To light a cutting torch, a small jet of fuel gas must blow past a spark and onto the tip of the nozzle. This piece carries the gas there. Taking the torch's tip and axis as datum, a needle valve with an M8 x 1 thread, 10 mm deep, opens downward at a height of 130 mm, 85 mm out from the axis. A bracket with an 8.2 mm hole holds the piece on the same line between heights 94 and 102. The spark electrode ends 33 mm out and 10 mm up, and the gas must leave a few millimetres outside it. Nothing may hang below the torch's tip, which runs close over the plate. The lower end sits beside the flame and in spatter. Yearly need: 60.

Beside a flame the pipe must not scale away, so it is stainless steel 304 tube, 8 mm outside with a 1.5 mm wall. That suits the bracket's hole, and the M8 x 1 thread can be cut straight onto the top 10 mm with about 0.9 mm of wall left under it.

One bend does the rest. The pipe drops 103 mm straight through the bracket, turns 80° toward the torch on a 24 mm radius, three times its diameter, and runs on for 27 mm. The mouth then lies 38.6 mm from the torch's axis and 8.7 mm above the tip, about 4 mm outside the electrode.

Turning 80° and not 90° leaves the jet pointing 10° downward, so its line meets the torch's axis about 2 mm above the tip. The pipe's lowest edge stays nearly 5 mm above the tip.

The part in CadQuery (millimetres):

```python
"""Pilot pipe. Origin at the middle of its top end, 140 mm above the torch's tip and 85 mm out from the torch's axis; +z up, the torch toward -x."""

import math

import cadquery as cq

PILOT_D = 8
PILOT_DROP = 103
PILOT_R = 24
PILOT_BEND = 80
PILOT_END = 27


def bend_point(angle):
    """The point on the bend after a turn of angle degrees."""
    a = math.radians(angle)
    return (PILOT_R * (math.cos(a) - 1), -PILOT_DROP - PILOT_R * math.sin(a))


path = (
    cq.Workplane("XZ")
    .lineTo(0, -PILOT_DROP)
    .threePointArc(bend_point(PILOT_BEND / 2), bend_point(PILOT_BEND))
    .polarLine(PILOT_END, -90 - PILOT_BEND)
)

pipe = (
    cq.Workplane("XY")
    .circle(PILOT_D / 2)
    .circle(PILOT_D / 2 - 1.5)
    .sweep(path)
)

result = pipe
```
